If the lift's limit switch fails, the carriage runs into a soft buffer at the end of its travel. The buffer is 50 mm across, but the carriage offers it only the edge of a 12 mm aluminium plate, which would cut in. We need a pad on that edge.

The buffer's axis meets the middle of the edge within 1 mm. The edge has two M5 threads, 30 mm apart along it and centred on the buffer. Nothing may stand proud of the pad's face. A guide roller turns beside one corner of the pad: its hub is 34.9 mm from the point midway between the threads, measured at 45 degrees to the edge. The buffer pushes back with up to 4.6 kN. There is one pad at the top and one at the bottom of each carriage: 300 a year.

The pad spreads a 12 mm edge over a 50 mm buffer, so I make it 50 x 50 mm with 8 mm corner radii. A square corner would reach out 35.4 mm and touch the roller's hub; the rounded one reaches 32.0 mm and clears it by 2.9 mm. It is laser-cut from mild steel and zinc-plated.

Thickness follows from the overhang, 19 mm on each side of the edge. About 1.6 kN of the buffer's push lands on one side, some 8 mm out on average. That bends the plate with 12.7 N m. At 6 mm thick the stress beside the edge is 12,700 / 300 = 42 MPa, well below yield.

Two countersunk holes, 30 mm apart, let the M5 heads lie flush with the face. The countersinks are 11.2 mm across, so they stay over the supporting edge. The plate bends there too: on each side of the middle, half the push, 2.3 kN, acts 10.6 mm out, and an evenly loaded edge bears it 3 mm out. That makes 17.5 N m. The holes leave a section modulus of about 197 mm³, so the stress is 17,500 / 197 = 89 MPa, still well below mild steel's yield of 235 MPa.

The model, in build123d:

```python
"""Striker."""

from build123d import *

SIDES = (-1, 1)
CLEAR = {3: 3.4, 4: 4.5, 5: 5.5, 6: 6.6, 8: 9, 10: 11, 12: 13.5}  # ISO 273, medium
STRIKER, STRIKER_T, STRIKER_SCREWS = 50, 6, 30  # on the aluminium plate's edges, for the buffers

with BuildPart() as striker:
    with BuildSketch():
        RectangleRounded(STRIKER, STRIKER, 8)
    extrude(amount=STRIKER_T)
    with Locations([(0, s * STRIKER_SCREWS / 2, STRIKER_T) for s in SIDES]):
        CounterSinkHole(CLEAR[5] / 2, 5.6, counter_sink_angle=90)  # ISO 10642 M5

result = striker.part
```
